Design the lower end of the ram in a hydraulic jack: it closes the hollow ram and holds the piston's seal in place.

- The ram above has a 16 mm reamed hole, 10 mm deep, in a flat end face.
- Between this part and that face go an O-ring, 19.5 x 3 mm, which needs 4 mm of height, and a washer 2 mm thick with a 20.2 mm bore.
- All this slides in a 25 mm cylinder. Oil at up to 43.6 MPa acts from below and also gets round this part to the O-ring.
- With the jack closed, the underside stands on the cylinder's flat floor. Oil enters there through a 7 mm opening, 8.5 mm off the axis, and must lift the full load from rest.
- The joint with the ram is not taken apart in service.

Quantity: 50,000 a year.

It is a short stepped slug that is only pushed upward, so cold-heading steel C10C, formed in two blows, is enough. Only the two fitting diameters are ground.

The head is 24.5 mm across and 3 mm thick, and clears the cylinder by 0.25 mm all round. Above it a 20 mm spigot, 6 mm long, carries O-ring and washer. It leaves 2.5 mm for the 3 mm cord, a squeeze of 17%.

The spigot's shoulder bears on the ram's end. Oil surrounds the head, so the net push on this part is 43.6 MPa x 314 mm² = 13.7 kN. On 112 mm² of shoulder that is 122 MPa. With the jack closed, the whole load, 43.6 MPa x 491 mm² = 21.4 kN, can rest there: 191 MPa.

The shank is 16.04 mm across and 9 mm long, a press fit of 0.04 mm with a tapered lead. It only has to keep the parts together, as pressure holds the joint shut.

A dish in the underside, 20 mm across and 1 mm deep, lets oil spread beneath the piston at once when it starts from the floor.

The part in CadQuery (millimetres):

```python
"""Piston head."""

import math
import cadquery as cq

BREAK = 0.5
LEAD_IN = 1.2
LEAD_IN_ANGLE = 30
PISTON_D, PISTON_T, DISH_D, DISH_DEPTH = 24.5, 3, 20, 1
SPIGOT_D = 20
PISTON_ROOM = 4
CUP_H = 2
SHANK_D, SHANK_H, TIGHT = 16, 9, 0.04  # the piston head's press fit, ground shank in reamed seat


def tan(degrees):
    return math.tan(math.radians(degrees))


def turned(*outline):
    """A solid of revolution about z from (diameter, z) corners."""
    return (
        cq.Workplane("XZ")
        .polyline([(d / 2, z) for d, z in outline])
        .close()
        .revolve(360, (0, 0), (0, 1))
    )


def piston_outline():
    shoulder, shank = PISTON_T + PISTON_ROOM + CUP_H, SHANK_D + TIGHT
    return [
        (0, DISH_DEPTH),
        (DISH_D - 2 * DISH_DEPTH, DISH_DEPTH),
        (DISH_D, 0),
        (PISTON_D - 2 * BREAK, 0),
        (PISTON_D, BREAK),
        (PISTON_D, PISTON_T),
        (SPIGOT_D, PISTON_T),
        (SPIGOT_D, shoulder),
        (shank, shoulder),
        (shank, shoulder + SHANK_H - LEAD_IN),
        (shank - 2 * LEAD_IN * tan(LEAD_IN_ANGLE), shoulder + SHANK_H),
        (0, shoulder + SHANK_H),
    ]


result = turned(*piston_outline())
```
